We need the two rear corner uprights of a laboratory furnace cabinet, 40 a year. One part should serve left and right.

Datum is the post's axis at its lower end. A foot plate bears on that end and the deck on the upper end, 860 mm higher; each takes an M8 screw on the axis. The plate is also screwed to the two lowest rails, and its levelling foot stands 40 mm inward of the post's axis in both directions. Rails of 40 x 40 profile butt against the two inner faces, centred at heights 20, 325 and 840. Their brackets use M8 nuts for slot 8. The two outer faces are seen and get wiped, so they must not collect dust.

An electrical box of 38 kg hangs on the rear outer faces of both posts, by M6 screws on the centre line at heights 165, 430 and 695. Its weight acts 100 mm behind the face. The machine weighs 450 kg and may rock onto two posts. Dry indoor air.

Slots for the brackets on two faces and smooth skins on the other two: that is a 40 x 40 corner profile in 6063, sawn to 860 and anodised. The skins are 2 mm thick, and the outer corner has a 6 mm radius.

On two posts the machine puts 2200 N on each. The core alone, 15.6 mm square less its 6.8 mm bore, has 207 mm², and 148 where the box's screw holes cross it, so the straight push makes 15 MPa. The foot's offset adds 2200 × 0.04 = 88 N m about each axis. Even if the rails took none of that, the whole section, with about 130 000 mm⁴, would see 2 × 88 000 × 20 / 130 000 = 27 MPa at its corner. Together that is 42 MPa, and 6063 in temper T6 yields at 170.

That bore is the core size for M8, so both ends are simply tapped, 22 deep.

For the box I drill 6.6 through the skin and slot and tap M6 in the core. The bore interrupts the thread but leaves 8.8 mm of it. The box pulls 38 × 9.81 × 0.1 / 0.53 = 70 N on the upper screws of both posts together, so that is plenty. The three holes lie evenly about the post's middle. Turned end for end, the same post fits the other corner.

The part in CadQuery (millimetres):

```python
"""Rear post. The origin is the middle of its axis, 430 above the lower end; +y points to the machine's rear."""

import cadquery as cq

BAR = 40  # profile 40 x 40, slot 8
SLOT_W, SLOT_LIP, SLOT_DEEP, SLOT_ROOM, SLOT_SKIN, CORE_D = 8.2, 4.5, 12.2, 20, 2, 6.8
SLOT_FLOOR_W, SLOT_WING, BAR_R, BAR_VOID_D, BAR_VOID_PITCH = 9.6, 2.5, 2, 5, 29.5
POST_R, POST_TAP = 6, 22
FRAME_LOW, FRAME_TOP = 95, 955
POST_L = FRAME_TOP - FRAME_LOW
BOX_SCREW_ZS = (-265, 0, 265)  # from the posts' middle
POST_BOX_HOLES = [(0, z) for z in BOX_SCREW_ZS]
CLEAR = {3: 3.4, 4: 4.5, 5: 5.5, 6: 6.6, 8: 9}
FOUR = range(0, 360, 90)


def t_slot(half, closed=False):
    """A slot 8 in the face at y = half; a closed one lies under a skin."""
    mouth, lip, floor = half - SLOT_SKIN * closed, half - SLOT_LIP, half - SLOT_DEEP
    right = [
        (SLOT_FLOOR_W / 2, floor),
        (SLOT_ROOM / 2, lip - SLOT_WING),
        (SLOT_ROOM / 2, lip),
        (SLOT_W / 2, lip),
        (SLOT_W / 2, mouth),
    ]
    left = [(-x, y) for x, y in reversed(right)]
    return cq.Workplane("XY", origin=(0, 0, -POST_L / 2)).polyline(right + left).close().extrude(POST_L)


def make_front_post():
    """Profile 40 x 40, closed toward +x and +y."""
    post = (
        cq.Workplane("XY")
        .box(BAR, BAR, POST_L)
        .edges("|Z and (not (>X and >Y))")
        .fillet(BAR_R)
        .edges(">X and >Y")
        .fillet(POST_R)
        .faces(">Z")
        .workplane(origin=(0, 0, 0))
        .hole(CORE_D)
        .faces(">Z")
        .workplane(origin=(0, 0, 0))
        .rarray(BAR_VOID_PITCH, BAR_VOID_PITCH, 2, 2)
        .hole(BAR_VOID_D)
    )
    for end in (">Z", "<Z"):
        post = post.faces(end).workplane(origin=(0, 0, 0)).hole(8, POST_TAP)  # M8 for foot plate and deck
    for angle in FOUR:
        post = post.cut(t_slot(BAR / 2, angle in (0, 270)).rotate((0, 0, 0), (0, 0, 1), angle))
    return post


box_holes = cq.Workplane("XZ", origin=(0, BAR / 2, 0)).pushPoints(POST_BOX_HOLES)

result = (
    make_front_post()
    .cut(box_holes.circle(CLEAR[6] / 2).extrude(SLOT_DEEP))
    .cut(box_holes.circle(6 / 2).extrude(BAR - SLOT_DEEP))  # M6 through the core, for the electrical box
)
```
